- Job: the visible red top shell of a toy quadcopter. It covers the battery and comes off by hand for service.
- Datum in mm: ground z = 0, nose toward −y, x = 0 in the middle.
- Body below: side walls 12 to 15 from the middle, y from −36 to 35. Their top edge lies at z = 23 at the nose's corners, 27 at the waist and 25.4 elsewhere. Behind y = 33.3 a battery door about 19 wide reaches z = 27.15.
- Deck for fastening: underside at z = 19. Four openings, 1.65 wide and 3.8 long, have their outer edges at x = ±11.8 (y = −11.7) and ±12.8 (y = 18.3).
- Battery: 20 wide, y from −7 to 25, top at z = 26.3. It may swell by 0.5, and a hard landing throws its 8 g upward.
- Over this shell, propeller blades sweep above z = 39.
- Dry use, 0 to 40 °C; 50,000 a year.

This shell is what the buyer sees, and it must snap on and off. ABS moulds with a good surface in red and is springy enough for hooks. The wall is 0.9 mm, and the crown stays below z = 32, well under the blades.

Four hooks, 3.5 mm wide, reach through the deck and catch 0.45 mm behind its edge. They bend over about 6.1 mm and are 1.0 mm thick at the root: 3 · 1.0 · 0.45 / (2 · 6.1²) = 1.8 % strain, less where the roots and the shell give too. Their catches slope by 0.25 mm, so a firm pull frees the canopy without a tool. The hooks' undercuts need slides in the mould. The hooks' roots hang from the top alone and end about 0.6 mm inside the body's top edge. Carried out to the side walls, with their undersides at z = 25.4 to 25.5, they would overlap that edge where it rises to the waist: by up to 0.17 mm at the rear ends of the front hooks and 0.03 mm at the front ends of the rear ones.

Two ribs at x = ±5 end at z = 26.8. They leave the battery its 0.5 mm to swell and stop it when it is thrown up. Their rear ends are ramped, so a battery pushed in from the tail slides under. The top has a shallow recess, 0.5 mm deep.

The red surface would show sink marks over ribs 0.9 to 1.0 mm thick on the 0.9 mm wall, and over hooks that grow from solid roots about 3 mm deep. So the ribs are 0.5 mm thick at their lower edge and just under 0.6 mm at the top, and the roots are cored from below between barb and side wall, by a slot about 0.5 to 1.0 mm wide. The core must pass the barb, which leaves the roots 1.6 mm thick, 1.8 times the wall, and they still sink, more than ribs of 0.9 to 1.0 mm would. The outside therefore has a matt texture to hide what is left over the hooks, fine enough for the side walls' 1° of draft. Whether it hides enough must be seen on the first mouldings.

CAD program (CadQuery, mm):

```python
"""Canopy. Its outside has a fine matt texture, which isn't drawn."""

import math
import cadquery as cq

WALL = 0.8
COVER_WALL = 0.9
DRAFT = 1
LATCH_PLAY = 0.15  # behind a barb that has caught
ARC = "arc"  # marks the middle point of an arc in an outline
SEAM = 19
NOSE = [(0, -35.6, ARC), (9.6, -34.4), (13, -30.8, ARC), (14.4, -25), (14.2, -12)]
WAIST_X, TAIL_Y, FRAME_END = 12.2, 35, 33.3
FLANK = [(WAIST_X, 10.6), (15, 16.8), (14.9, 25), (14.2, FRAME_END)]
BODY = [*NOSE, (WAIST_X, -1.6), *FLANK]
CANOPY_TAIL = (12, TAIL_Y)
CANOPY_ROWS = [
    (-37, 26, 8, 25.2, 13.5), (-33, 28.1, 10.5, 26.5, 16.5), (-26, 29.6, 13, 27.4, 20), (-17, 30.3, 13.4, 27.9, 19),
    (-9, 30.9, 12.9, 28.5, 18), (-2, 31.3, 11.2, 29.5, 17.5), (10, 31.8, 10.3, 30.2, 19), (20, 31.7, 10.2, 30.1, 21.5),
    (29, 31, 10, 29.7, 21.5), (36, 29.9, 9.8, 28.8, 21),
]
CANOPY_BASE, CANOPY_EDGE_R = 21, 2
RIM = [(-40, 23), (-28.5, 23.2), (-25.5, 25.4), (-11, 25.4), (-2.5, 27), (10, 27), (16.8, 25.4), (40, 25.4)]
BROW = [(9.4, 22), (9.4, 22.8), (7, 25.4)]
TAIL_NOTCH = [(12.4, 24), (12.4, 25.2), (10.2, 27.2)]
RECESS, RECESS_DEPTH = [(8.2, 17), (7.6, 31.8)], 0.5
HOOK_AT, HOOK_W, HOOK_BARB, HOOK_RELEASE, HOOK_TIP = [(11.7, -11.7), (12.7, 18.3)], 3.5, 0.55, 0.25, 17
CANOPY_RIB_X = 5
CANOPY_RIB_W = 0.5  # at the lower edge; thin, against sink marks
CANOPY_RIB_Y = (-3, 24)
CELL = (20, 32, 6.5)
CELL_SWELL = 0.5
DECK_TOP = SEAM + WALL


def lean(height, degrees=DRAFT):
    return height * math.tan(math.radians(degrees))


def level(z):
    return cq.Plane.XY(origin=(0, 0, z))


def station(y):
    return cq.Plane.XZ(origin=(0, y, 0))


def outline(plane, half, inset=0.0):
    """A closed wire on the plane, symmetric about the plane's y axis; half runs upward on the right. inset moves it inward all round."""
    ring = [*half, *((-p[0], *p[1:]) for p in reversed(half) if p[0])]
    corners = [cq.Vector(*p[:2]) for p in ring]
    up = cq.Vector(0, 0, 1)
    points = []
    for before, here, after in zip(corners[-1:] + corners, corners, corners[1:] + corners[:1]):
        first, second = (up.cross((b - a).normalized()) for a, b in ((before, here), (here, after)))
        point = here + (first + second) * (inset / (1 + first.dot(second)))
        points.append((point.x, point.y))
    wire = cq.Workplane(plane).moveTo(*points[-1 if ARC in ring[0] else 0])
    for k, point in enumerate(points):
        following = (k + 1) % len(ring)
        if ARC in ring[k]:
            wire = wire.threePointArc(point, points[following])
        elif ARC not in ring[following]:
            wire = wire.lineTo(*points[following])
    return wire.wire()


def block(x, y, z, draft=0):
    """A block between two values on each axis. With draft it narrows from its first z toward its second."""
    return (
        cq.Workplane(level(z[0]))
        .center(sum(x) / 2, sum(y) / 2)
        .rect(x[1] - x[0], y[1] - y[0])
        .extrude(z[1] - z[0], taper=draft)
    )


def across(width):
    return (-width / 2, width / 2)


def below_rim():
    """All that lies under the seam between the upper frame and the canopy."""
    return (
        cq.Workplane("YZ")
        .polyline([(RIM[-1][0], SEAM), *RIM[::-1], (RIM[0][0], SEAM)])
        .close()
        .extrude(30, both=True)
        .union(outline(station(NOSE[2][1] - 2), BROW).extrude(5))
        .union(outline(station(FRAME_END), TAIL_NOTCH).extrude(-5))
    )


def body_prism(inset=0.0):
    """The body's plan from the seam up, leaning in by DRAFT."""
    height = 15
    plan = [*BODY, CANOPY_TAIL]
    sections = [
        outline(level(SEAM), plan, inset).val(),
        outline(level(SEAM + height), plan, inset + lean(height)).val(),
    ]
    return cq.Workplane(obj=cq.Solid.makeLoft(sections, True))


def dome(wall=0.0):
    """The canopy's top and bevels; with a wall, the room under them."""
    sections = []
    for k, (y, crown, x, z, foot) in enumerate(CANOPY_ROWS):
        before, after = CANOPY_ROWS[max(k - 1, 0)], CANOPY_ROWS[min(k + 1, len(CANOPY_ROWS) - 1)]
        slope = (after[1] - before[1]) / (after[0] - before[0])
        section = outline(level(0), [(foot, CANOPY_BASE), (x, z), (0, crown, ARC)], wall * math.hypot(1, slope)).val()
        shoulders = sorted(section.Vertices(), key=lambda v: v.Center().y)[-2:]
        section = section.fillet2D(CANOPY_EDGE_R - wall, shoulders)
        sections.append(section.moved(cq.Location(station(y))))
    return cq.Workplane(obj=cq.Solid.makeLoft(sections))


def recess_prism(grow=0.0):
    return outline(level(RIM[-1][1]), RECESS, -grow).extrude(10).edges("|Z").fillet(1 + grow)


def hook_prisms(profile):
    """A profile (outward, z) at each of the canopy's hooks, with draft on its ends."""
    prisms = cq.Workplane()
    for x, y in HOOK_AT:
        ends = block(across(40), [y + v for v in across(HOOK_W)], (HOOK_TIP, 32), -DRAFT * 0.6)
        for side in (1, -1):
            prism = (
                cq.Workplane(station(y))
                .polyline([(side * (x + out), z) for out, z in profile])
                .close()
                .extrude(HOOK_W, both=True)
            )
            prisms = prisms.union(prism.intersect(ends))
    return prisms


def make_canopy():
    rim, knee = RIM[-1][1], RIM[-1][1] - 0.6
    room = (
        dome(COVER_WALL)
        .intersect(body_prism(COVER_WALL))
        .cut(recess_prism(COVER_WALL).cut(dome(COVER_WALL + RECESS_DEPTH)))
    )

    # Two ribs along the cell, ramped toward the door
    (front, back), under = CANOPY_RIB_Y, DECK_TOP + CELL[2] + CELL_SWELL
    right, left = (
        block([x + v for v in across(CANOPY_RIB_W)], across(2 * TAIL_Y), (under, 32), -DRAFT * 0.6)
        for x in (CANOPY_RIB_X, -CANOPY_RIB_X)
    )
    ribs = (
        cq.Workplane("YZ")
        .polyline([(front - 4, 32), (front, under), (back, under), (back + 9, 32)])
        .close()
        .extrude(2 * CANOPY_RIB_X, both=True)
        .intersect(right.union(left))
    )

    # Hooks that catch under the deck. Their catches slope, so that the canopy can be prised off
    # A slot parts their roots from the side walls, against sink marks and clear of the frame's edge; its core passes the barbs
    roots = hook_prisms([(-COVER_WALL - 0.1, knee), (0, knee), (HOOK_BARB, rim), (HOOK_BARB + lean(31 - rim), 31), (-COVER_WALL - 0.2, 31)])
    catch = SEAM - LATCH_PLAY / 3
    hooks = hook_prisms([
        (-COVER_WALL, HOOK_TIP), (-0.2, HOOK_TIP), (HOOK_BARB, catch - HOOK_RELEASE - 0.3), (HOOK_BARB, catch - HOOK_RELEASE),
        (0, catch), (0, knee), (-COVER_WALL - 0.1, knee),
    ])
    fittings = (
        ribs.union(roots)
        .intersect(body_prism(COVER_WALL / 2))
        .intersect(dome(COVER_WALL * 0.8))
        .union(hooks)
    )

    return (
        dome()
        .intersect(body_prism())
        .cut(below_rim())
        .cut(room)
        .cut(recess_prism().cut(dome(RECESS_DEPTH)))
        .union(fittings)
    )


result = make_canopy()
```
